Sixteen US gallons of herbicide solution ride on a small boat in this vessel, which stands on two level bearers 38.1 mm wide, 100 mm either side of the centreline. Lengthwise from its middle, a battery strap stands 427 mm ahead, narrowing to 422 mm from 190 mm above the bearers, and a plate 436 mm behind, its screw heads 432 mm; an 18 mm hose crosses 384 mm ahead, its middle 188 to 194 mm above the bearers; hold-down brackets offer M8 screws from below at 180 mm fore and aft, 54 mm either side. It needs a screwed lid on a 166 mm neck ring, a 32 mm grommet for the suction pipe, and a drain and a pressure-type level sensor, both in welded fittings with 28 mm shanks; the boat trims up to 10 degrees by the stern, the sun is strong, and we build 40 a year.

A large hollow vessel in small numbers points to rotational moulding. HDPE resists the chemicals, a UV-stabilised grade of it stands the strong sun, and a 4.5 mm wall carries the shallow head of liquid.

The body is 838 mm long and 406 mm wide, which leaves 8 mm to the strap and 13 mm to the plate's screw heads. Moulding scatter of 1% takes 4 mm at each end, and 40 K of warming in the sun another 419 × 0.00018 × 40 = 3 mm, so about 1 mm stays free ahead. With each end 5 mm longer there would be only 3 mm for these 7 mm, and the tank would press on the strap. The ends are rounded by 43 mm, which keeps the floor flat for 31 mm aft of the drain's middle, so that its fitting welds onto a plane. The flat floor rests on both bearers. The overhanging upper ends serve as grips, the hose passes under the forward one, and two shallow bands round the body stiffen its walls.

Four blind M8 inserts are moulded into the floor for the brackets. The wall closes behind each one, so no screw opens the tank. Six M5 inserts of the same kind, four in the pad on top and two in the port shoulder, are spare.

The level sensor's hole is at the middle of the length, where trim changes the depth least. At 10 degrees, though, the forward floor falls dry below about 20 l, and the sensor then reads low, down to nothing with about 5 l left. Until then the reading must be corrected for trim; the last 5 l, which it cannot show, must be reckoned from the spraying time. The drain is 345 mm aft, where the liquid gathers when the stern is low. But the bands also cross the floor, and stand up inside as sills 7 mm high. Unbroken, they would keep about 1 l of herbicide from the drain when the tank is level. Each band is therefore interrupted on the floor for 32 mm either side of the centreline, which leaves the liquid a way over 60 mm wide between the ends of the sill.

The neck has a 130 mm opening, which passes a hand and the suction strainer. The suction pipe's hole lies in a flat pad on top, so the grommet seals on a plane.

CAD program (CadQuery, mm):

```python
"""Tank."""

import math
import cadquery as cq

SIDES = (-1, 1)  # port, starboard
WELD_HOLE = 28
TANK_WALL = 4.5
TANK_HEIGHT = 261
TANK_HALF = 203
CROWN_R = 330
SHOULDER_R = 85
HOOD_TIP, HOOD_SLOPE, HOOD_EDGE, HOOD_FLOOR, NOTCH_R = 449, 40, 24, 85, 14  # the overhanging ends that serve as grips
LOBE_LENGTH, LOBE_HEIGHT, LOBE_HALF, LOBE_R, LOBE_EDGE = 419, 172, 198, 66, 43  # short enough to clear the battery strap with the moulding's scatter and its growth in the sun
BAND_X, BAND_WIDTH, BAND_DEPTH, BAND_GAP = 246, 40, 7, 32  # half the gap in each band on the floor, through which the liquid reaches the drain
PAD_X, PAD_HALF, PAD_Z = -92, 74, 228
NECK_X, NECK_D, NECK_TOP, NECK_BORE = 130, 166, 276, 130
RISER_AT, GROMMET_HOLE = (-100, 70), 32
PAD_INSERTS = [(x, y) for x in (-129, -46) for y in (-105, -35)]
SIDE_INSERT_XS, SIDE_INSERT_ANGLE, FOOT_INSERT_XS, FOOT_INSERT_Y = (-41, 208), 25, (-180, 180), 54
INSERTS, INSERT_END = {5: (8, 10, 11), 8: (12, 14, 17)}, 3  # moulded in: neck, flats of the hexagon behind it, length; radius of the closed end
PANEL_HALF, PANEL_Y = 130, 200  # the flat for a label on each side
DRAIN_X = 345
SENDER_X = 0


def flared(half, low, run, rise, by=0):
    """The corners of a symmetric outline that widens upward, with its floor and flanks moved outward."""
    half += by * math.tan(math.atan2(rise, run) / 2)
    low -= by
    return [(half, low), (half + run, low + rise), (-half - run, low + rise), (-half, low)]


def round_creases(body, r, where=lambda point: True):
    """Rounds the sharp edges of a moulding."""
    shape = body.val()
    creases = []
    for edge in shape.Edges():
        faces = edge.ancestors(shape, "Face").Faces()
        if len(faces) != 2:
            continue
        middle = edge.positionAt(0.5)
        angle = faces[0].normalAt(middle).getAngle(faces[1].normalAt(middle))
        if where(middle) and math.degrees(angle) > 2:
            creases.append(edge)
    return body.newObject(creases).fillet(r)


def crowned(x, half, bottom, top, crown, shoulder, foot, inset=0):
    """A section with an arched top, round shoulders and a flat floor."""
    half, bottom, top = half - inset, bottom + inset, top - inset
    crown, shoulder, foot = crown - inset, shoulder - inset, foot - inset
    rise = math.sqrt((crown - shoulder) ** 2 - (half - shoulder) ** 2)
    side_top = top - crown + rise
    ratio = crown / (crown - shoulder)
    arch_x, arch_z = (half - shoulder) * ratio, top - crown + rise * ratio
    return (
        cq.Workplane("YZ", origin=(x, 0, 0))
        .moveTo(half, bottom + foot)
        .lineTo(half, side_top)
        .tangentArcPoint((arch_x, arch_z), relative=False)
        .tangentArcPoint((-arch_x, arch_z), relative=False)
        .tangentArcPoint((-half, side_top), relative=False)
        .lineTo(-half, bottom + foot)
        .tangentArcPoint((foot - half, bottom), relative=False)
        .lineTo(half - foot, bottom)
        .tangentArcPoint((half, bottom + foot), relative=False)
        .close()
    )


def tank_body(wall=0):
    slope = math.tan(math.radians(HOOD_SLOPE))
    length = HOOD_TIP + 20
    height = TANK_HEIGHT + 10
    ends = (
        cq.Workplane("XZ", origin=(0, 2 * TANK_HALF, 0))
        .polyline(flared(HOOD_TIP - TANK_HEIGHT / slope, 0, height / slope, height, -wall))
        .close()
        .extrude(4 * TANK_HALF)
    )
    hood = crowned(-length, TANK_HALF, HOOD_FLOOR, TANK_HEIGHT, CROWN_R, SHOULDER_R, 60, wall).extrude(2 * length).intersect(ends)
    hood = round_creases(hood, HOOD_EDGE - wall)

    length = LOBE_LENGTH - wall
    body = crowned(-length, LOBE_HALF, 0, LOBE_HEIGHT, 2 * CROWN_R, LOBE_R, LOBE_R, wall).extrude(2 * length)
    body = round_creases(body, LOBE_EDGE - wall)
    body = round_creases(body.union(hood), NOTCH_R + wall)

    pad = (
        cq.Workplane("XZ", origin=(PAD_X, 2 * TANK_HALF, 0))
        .polyline(flared(PAD_HALF, PAD_Z, 40, 60, wall))
        .close()
        .extrude(4 * TANK_HALF)
        .edges("|Y and <Z")
        .fillet(20 + wall)
    )
    body = round_creases(body.cut(pad), 14 - wall)

    neck = cq.Workplane("XY", origin=(NECK_X, 0, PAD_Z)).circle(NECK_D / 2 - wall).extrude(NECK_TOP - wall - PAD_Z)
    body = round_creases(body.union(neck), 8 - wall, lambda p: p.z > NECK_TOP - wall - 1)
    body = round_creases(body, 5 + wall)

    half = BAND_WIDTH / 2 + wall * math.tan(math.radians(15))
    steps = ((half + 12, -3), (half + 12 - (BAND_DEPTH + 3) * math.sqrt(3), BAND_DEPTH))
    waist = cq.Solid.makeLoft(
        [
            crowned(s * x, TANK_HALF, 0, TANK_HEIGHT, CROWN_R, SHOULDER_R, LOBE_R + 5, wall + by).val()
            for s, (x, by) in zip((-1, -1, 1, 1), (*steps, *steps[::-1]))
        ],
        True,
    )
    gap = (  # its ends slope like the band's flanks
        cq.Workplane("YZ", origin=(-50, 0, 0))
        .polyline(flared(BAND_GAP - 10 * math.sqrt(3), -10, 30 * math.sqrt(3), 30, -wall))
        .close()
        .extrude(100)
    )
    band = (
        cq.Workplane("XY", origin=(0, 0, -50))
        .box(2 * steps[0][0] - 2, 4 * TANK_HALF, 2 * TANK_HEIGHT, centered=(True, True, False))
        .cut(cq.Workplane(obj=waist))
        .cut(gap)
    )
    for s in SIDES:
        body = body.cut(band.translate((s * BAND_X, 0, 0)))

    panel = (
        cq.Workplane("XY")
        .polyline(flared(PANEL_HALF, PANEL_Y, 40, 20, wall))
        .close()
        .extrude(TANK_HEIGHT)
        .edges("|Z and <Y")
        .fillet(20 + wall)
    )
    body = body.cut(panel).cut(panel.mirror("XZ"))

    for d, plane in tank_inserts():
        body = body.cut(cq.Workplane(obj=insert_body(d, wall, 1).val().moved(cq.Location(plane))))
    return body


def insert_body(d, wall=0, proud=0):
    """An insert, or the tank's wall round it, which locks its neck and hexagon against pulling and turning."""
    neck, flats, length = INSERTS[d]
    corner, end = flats / math.sqrt(3) - 0.2 + wall, -length - wall
    r = INSERT_END + wall
    hexagon = cq.Workplane("XY", origin=(0, 0, end)).polygon(6, 2 * (flats + 2 * wall) / math.sqrt(3)).extrude(proud - end)
    part = (
        cq.Workplane("XZ")
        .moveTo(0, proud)
        .lineTo(neck / 2 + wall, proud)
        .lineTo(neck / 2 + wall, -TANK_WALL)
        .lineTo(corner, -TANK_WALL - 2)
        .lineTo(corner, end + r)
        .tangentArcPoint((corner - r, end), relative=False)
        .lineTo(0, end)
        .close()
        .revolve(360, (0, 0), (0, 1))
        .intersect(hexagon)
    )
    if wall:
        flare = (
            cq.Workplane("XZ")
            .polyline([(0, proud), (corner + 1.1 * wall, 0), (flats / 2 + wall - 1, -1.6 * wall), (0, -1.6 * wall)])
            .close()
            .revolve(360, (0, 0), (0, 1))
        )
        part = part.union(flare)
    return part


def tank_inserts():
    """Thread and outward plane at the mouth of each blind insert. It is screwed to the mould's wall, and the tank closes behind it."""
    centre = cq.Vector(0, SHOULDER_R - TANK_HALF, TANK_HEIGHT - CROWN_R + math.sqrt((CROWN_R - SHOULDER_R) ** 2 - (TANK_HALF - SHOULDER_R) ** 2))
    angle = math.radians(180 - SIDE_INSERT_ANGLE)
    out = cq.Vector(0, math.cos(angle), math.sin(angle))
    return [
        *[(5, cq.Plane((x, y, PAD_Z), (1, 0, 0), (0, 0, 1))) for x, y in PAD_INSERTS],
        *[(5, cq.Plane(centre + out * SHOULDER_R + cq.Vector(x, 0, 0), (0, out.z, -out.y), out)) for x in SIDE_INSERT_XS],
        *[(8, cq.Plane((x, s * FOOT_INSERT_Y, 0), (1, 0, 0), (0, 0, -1))) for x in FOOT_INSERT_XS for s in SIDES],  # feet
    ]


grommet_hole = cq.Workplane("XY", origin=(*RISER_AT, PAD_Z)).circle(GROMMET_HOLE / 2).extrude(-10)
neck_bore = cq.Workplane("XY", origin=(NECK_X, 0, NECK_TOP)).circle(NECK_BORE / 2).extrude(-10)
weld_holes = cq.Workplane("XY", origin=(0, 0, -1)).pushPoints([(DRAIN_X, 0), (SENDER_X, 0)]).circle(WELD_HOLE / 2).extrude(10)

result = (
    tank_body()
    .cut(tank_body(TANK_WALL), clean=False)
    .cut(grommet_hole, clean=False)
    .cut(neck_bore, clean=False)
    .cut(weld_holes, clean=False)
)
```
